Between a robot's wrist reducer and its tool flange there is a gap of 10 mm, to be filled by a piece that also shuts in the reducer's grease.

Zero is the reducer's output face, Ø84, looking down. Above it: a centring recess Ø50 x 6, then a Ø36 bore up to 16 mm. In that bore a fast Ø22 shaft end hangs down to 9 mm above zero, with a sealing surface from 11 to 18 mm; a Ø38 nut starts at 20 mm. A standing Ø16 tube runs down the middle through everything. Below: the flange's back at 10 mm, with a Ø40 centring bore. Six M8 screws on Ø62 come up through the flange into the reducer.

The joint passes 304 N m of torque and 313 N m of tilt, in an emergency stop up to 626 N m of tilt. Seals may be bought. 200 a year.

Everything here is concentric, so I turn the piece from C45 bar, drill it in a jig and blacken it.

A Ø85 disc, 10 mm thick, fills the gap and is clamped by the six M8 screws through Ø9 holes. Being solid steel between two flat faces, it passes torque by friction and tilt by pressure. Spigots centre it both ways: Ø49.96 up into the recess, and Ø39.96 by 4 mm down into the flange.

Grease could leave by two paths. Along the shaft, a narrow boss of Ø35 rises 15 mm and carries a 22 x 28 x 4 lip seal at its top, on the sealing surface and 5 mm below the nut. Along the face, the upper spigot is stepped down to Ø44 for its last 1.4 mm and ends 0.2 mm short of the recess's floor. That leaves 1.6 mm for a 44 x 2 O-ring, squeezed by a fifth.

The Ø24 bore leaves 4 mm round the standing tube.

The model, in FreeCAD:

```python
"""Output hub. Its z = 0 is the flange's back, 10 mm below the reducer's output face; z points up into the reducer."""

import math
import FreeCAD as App
import Part
from FreeCAD import Vector

FLANGE_DROP = 205                        # from the axis on which the wrist tilts down to the flange's lower face
PLAY = 0.04
CLEAR = {3: 3.4, 4: 4.5, 5: 5.5, 6: 6.6, 8: 9, 10: 11, 12: 13.5, 16: 17.5, 20: 22}
TOOL_FRONT = 40
TOOL_OUT_BOLTS = (62, 6, 8)              # pcd, count, size
TOOL_SEAT = -135
HUB_SEAL = (22, 28, 4)
HUB_RING = (44, 2)
HUB_BOSS = (35, 15)
HUB_BORE = 24
HUB_D = 85
TOOL_RECESS = (50, 6)
FLANGE_T = 20
FLANGE_BORE = 40


def polar(radius, angle):
    return radius * math.cos(math.radians(angle)), radius * math.sin(math.radians(angle))


def ring(bolts, half=True):
    """The points of a bolt circle, straddling its x axis unless half is False."""
    pcd, count, size = bolts
    return [polar(pcd / 2, (k + half / 2) * 360 / count) for k in range(count)]


def stepped(z, steps, lead=0.5, way=1):
    """A profile from z through steps of (diameter, length), chamfered where a corner stands out, tapered into a fit. A bore has way -1."""
    points = []
    for k, (d, length) in enumerate(steps):
        r, proud = d / 2, [j not in range(len(steps)) or way * (d - steps[j][0]) > 2 * lead for j in (k - 1, k + 1)]
        taper = 1 if k + 1 < len(steps) and abs(d - steps[k + 1][0]) < 0.1 else 0
        points += [(r - way * lead, z), (r, z + lead)] if proud[0] else [(r, z)]
        z += length
        points += [(r, z - lead), (r - way * lead, z)] if proud[1] else [(r, z - taper)]
    return points


def bore(z, steps, lead=0.5):
    return stepped(z, steps, lead, -1)


def revolved(outside, inside):
    points = [Vector(r, 0, z) for r, z in outside + inside[::-1]]
    profile = Part.Face(Part.makePolygon(points + points[:1]))
    return profile.revolve(Vector(0, 0, 0), Vector(0, 0, 1), 360)


HUB_T, HUB_REBATE = TOOL_SEAT - TOOL_FRONT + FLANGE_DROP - FLANGE_T, 0.8 * HUB_RING[1]

blank = revolved(
    stepped(-4, [(FLANGE_BORE - PLAY, 4), (HUB_D, HUB_T), (TOOL_RECESS[0] - PLAY, TOOL_RECESS[1] - HUB_REBATE), (HUB_RING[0], HUB_REBATE - 0.2), (HUB_BOSS[0], HUB_BOSS[1] - TOOL_RECESS[1] + 0.2)], 0.3),
    bore(-4, [(HUB_BORE, 4 + HUB_T + HUB_BOSS[1] - HUB_SEAL[2]), HUB_SEAL[1:]]))

# screw holes
holes = [Part.makeCylinder(CLEAR[TOOL_OUT_BOLTS[2]] / 2, HUB_T + 2, Vector(x, y, -1)) for x, y in ring(TOOL_OUT_BOLTS)]

result = blank.cut(holes)
Part.show(result)
```
